A toy robot's head is a box of 25 × 20 × 31.5 mm high. One piece already forms the face and both sides; yours closes top, rear and underside. Datum: middle of the underside, y to the back, z up.

The face piece is 0.2 mm sheet, from z 0.2 to 31.3, and its sides end at y 9.8. Its upright front corners are rounded to 1 mm outside, and the rear corners of its sides are cut off by 0.3 mm, top and bottom. It has:
- two 3 mm tongues rising from the front's top edge at x ±6, to be folded back over the top;
- one 3 mm tongue at the rear edge of each side, at z 15.75, to be folded over the rear;
- a slot of 3.3 × 0.5 mm in the front at z 1.3.

Below is a neck with a 0.2 mm top and two slots of 3.3 × 0.5 mm at y ±4.5. The space under it is open for fixing.

The head carries only itself, but its seams must not gape. Black paint; 2,000 a year.

Crown, rear and underside are one strip of 0.2 mm DC01, laser-cut and folded to a U over a mandrel. This leaves seams only where the strip meets the face piece.

- **Top front:** three lips fold 1 mm down over the face, beside the notches for its two tongues. They hide the raw edge.
- **Chin:** a 3 mm tab hooks into the face's slot at z 1.3.
- **Sides:** four flaps, 13 mm long and 2.5 mm high, lap the outside of the face piece's sides, so these cannot spring outwards.
- **Rear:** a notch in each edge takes the side's tongue at z 15.75.
- **Neck:** two 3 mm tabs are lanced out of the underside at y ±4.5. They go down through the neck's slots and fold outwards beneath it, with no separate fastener.
- **Front corners:** those of crown and underside are rounded to 0.9 mm, and so lie within the face piece's outline. Square ones would stand out 0.35 mm past its round ones: four sharp points on a toy.

The model, in CadQuery:

```python
"""Head back."""

import cadquery as cq

TIN = 0.2
BEND_R = 0.6  # the strip's two corners are bent to half of this, inside
FOLD_R = TIN / 2  # inside, at tabs and lips
LAP = 0.05  # play under a lip
TAB_W, TAB_L, TAB_CORNER = 3, 2, 0.7
SLOT_L = 3.3
NOTCH = TIN + 0.15  # depth of a slot that is open to the edge
NECK_TAB_Y = 4.5
HEAD_W = 25
HEAD_D = 20
HEAD_H = 31.5
HEAD_CORNER_R, HEAD_TAB_X, HEAD_FLAP_W, HEAD_FLAP_H = 0.8, 6, 13, 2.5
CHIN_SLOT_Z, CROWN_LIP = 1.3, 1
X, Y, Z = cq.Vector(1, 0, 0), cq.Vector(0, 1, 0), cq.Vector(0, 0, 1)
SIDES = (1, -1)


def band(points, r):
    """The stops of a strip's outline, about a middle line with square bends of radius r: single points and arcs."""
    stops = []
    for way in (points, points[::-1]):  # up one side and back along the other
        stops.append([way[0] + Z.cross((way[1] - way[0]).normalized()) * (TIN / 2)])
        for a, b, c in zip(way, way[1:], way[2:]):
            come, go = (b - a).normalized(), (c - b).normalized()
            center = b + (go - come) * r
            bend = r - come.cross(go).z * TIN / 2
            stops.append([center - go * bend, center + (come - go).normalized() * bend, center + come * bend])
        stops.append([way[-1] + Z.cross((way[-1] - way[-2]).normalized()) * (TIN / 2)])
    return stops


def strip(plane, path, width, r=FOLD_R, corner=0):
    """Bent sheet whose middle follows path on plane, to inside radius r. Its tip may be rounded."""
    points = [cq.Vector(p) for p in path]
    stops = band(points, r + TIN / 2)
    here = stops[0][0]
    outline = cq.Workplane(plane).workplane(offset=-width / 2).moveTo(here.x, here.y)
    for stop in stops:
        if (stop[0] - here).Length > 1e-6:
            outline = outline.lineTo(stop[0].x, stop[0].y)
        if len(stop) == 3:
            outline = outline.threePointArc(stop[1], stop[2])
        here = stop[-1]
    sheet = outline.close().extrude(width)
    if corner:
        tip = sheet.faces(cq.selectors.NearestToPointSelector(plane.toWorldCoords(points[-1]).toTuple()))
        sheet = tip.edges().filter(lambda e: e.Length() < 2 * TIN).fillet(corner)
    return sheet


def across(origin, x, y):
    return cq.Plane(origin=origin, xDir=x, normal=x.cross(y))


def lip(root, out, over, reach, length, width):
    """A flange that is folded round the edge of a neighbour, which lies reach beyond root."""
    knee = reach + LAP + TIN / 2
    return strip(across(root, out, over), [(0, 0), (knee, 0), (knee, length)], width, corner=TAB_CORNER)


def openings(places, size, low, high):
    """Rectangular punches along z, all of one size (width, depth)."""
    return cq.Workplane("XY", origin=(0, 0, low)).pushPoints(places).rect(*size).extrude(high - low)


front, back, low, high, edge = -HEAD_D / 2, (HEAD_D - TIN) / 2, TIN / 2, HEAD_H - TIN / 2, HEAD_W / 2 - FOLD_R
chin, flap_y = front - LAP - TIN / 2, HEAD_D / 2 - 1.5 - HEAD_FLAP_W / 2
middle = cq.Plane.named("YZ")

box = strip(middle, [(front, low), (back, low), (back, high), (front, high)], 2 * edge, r=BEND_R / 2)
box = box.edges("|Z").edges("<Y").fillet(HEAD_CORNER_R + TIN - FOLD_R)  # the front corners stay within the face's round ones, and end where the lips begin
box = box.cut(openings([(side * HEAD_TAB_X, front) for side in SIDES], (SLOT_L, 2 * NOTCH), HEAD_H / 2, HEAD_H))

brow, corner = front - FOLD_R - TIN / 2, HEAD_W / 2 - HEAD_CORNER_R - TIN
ends = sorted(side * x for side in SIDES for x in (HEAD_TAB_X - SLOT_L / 2, HEAD_TAB_X + SLOT_L / 2, corner))
for a, b in zip(ends[::2], ends[1::2]):  # the crown is seamed over the face, beside its tabs
    plane = cq.Plane.named("YZ", ((a + b) / 2, 0, 0))
    box = box.union(strip(plane, [(front, high), (brow, high), (brow, HEAD_H - CROWN_LIP)], b - a))

box = box.cut(openings([(0, front)], (TAB_W + 1, 1), 0, TIN))
box = box.union(strip(middle, [(front + 0.5, low), (chin, low), (chin, CHIN_SLOT_Z), (front + 0.6, CHIN_SLOT_Z)], TAB_W))

for side in SIDES:
    box = box.cut(cq.Workplane("XY", origin=(side * HEAD_W / 2, back, HEAD_H / 2)).box(2 * NOTCH, 1, SLOT_L))
    box = box.union(lip((side * edge, flap_y, high), X * side, -Z, FOLD_R, HEAD_FLAP_H, HEAD_FLAP_W))
    box = box.union(lip((side * edge, flap_y, low), X * side, Z, FOLD_R, HEAD_FLAP_H, HEAD_FLAP_W))
    box = box.cut(openings([(0, side * (NECK_TAB_Y - 1))], (TAB_W + 1, 3.6), 0, TIN))  # lanced for the tabs into the neck
    path = [(NECK_TAB_Y + 0.8, low), (NECK_TAB_Y, low), (NECK_TAB_Y, -1.5 * TIN), (NECK_TAB_Y + TAB_L, -1.5 * TIN)]
    box = box.union(strip(across((0, 0, 0), Y * side, Z), path, TAB_W, corner=TAB_CORNER))

result = box
```
